Some 24,000 of these are needed a year: fifteen lie side by side at 28 mm pitch to make the deck of an incubator shelf, on which dishes, plates and bottles stand. Measured from the shelf's middle, each rests on three 8 mm rods of 304 with level tops, one at the middle and one centred 190 mm to front and rear; the outer flanks of the end rods, at 194 mm, must stay free, because the rear one stops against a flat duct wall. The shelf carries 100 N evenly spread, or 6.7 N on each, and is autoclaved at 121 °C and wiped with 70% ethanol.

At this number the piece should need one cut and no bend. It is straight 3 mm wire of 304, 384 mm long, laid across the rods and resistance-welded where it touches them. Round wire on round rod meets at a point, which concentrates the welding current.

Each end runs 2 mm past the crown of its rod, so the weld has metal on both sides, and stops 2 mm short of the rod's outer flank. No end can then touch the duct wall. At the front, though, the ends lie on top of the rod and face the user, and as drawn their sharp edges can catch a sleeve or scratch the hand that draws the shelf. Both ends need a 0.3 mm chamfer before the wire is welded.

Over two spans of 190 mm the wire bends most at the middle rod: 6.7 / 380 x 190² / 8 = 80 N mm, which gives 80 / (π x 3³ / 32) = 30 MPa. That is low for 304, and leaves a reserve for bottles that stand on only a few wires.

Electropolishing after welding smooths the crossings for cleaning.

The part in FreeCAD (millimetres):

```python
"""Shelf wire, drawn along z from one end; the shelf's middle is at z = 192."""

import FreeCAD as App
import Part
from FreeCAD import Vector

SHELF_D = 380
WIRE = 3
WIRE_L = SHELF_D + 4

result = Part.makeCylinder(WIRE / 2, WIRE_L, Vector(0, 0, 0), Vector(0, 0, 1))
Part.show(result)
```
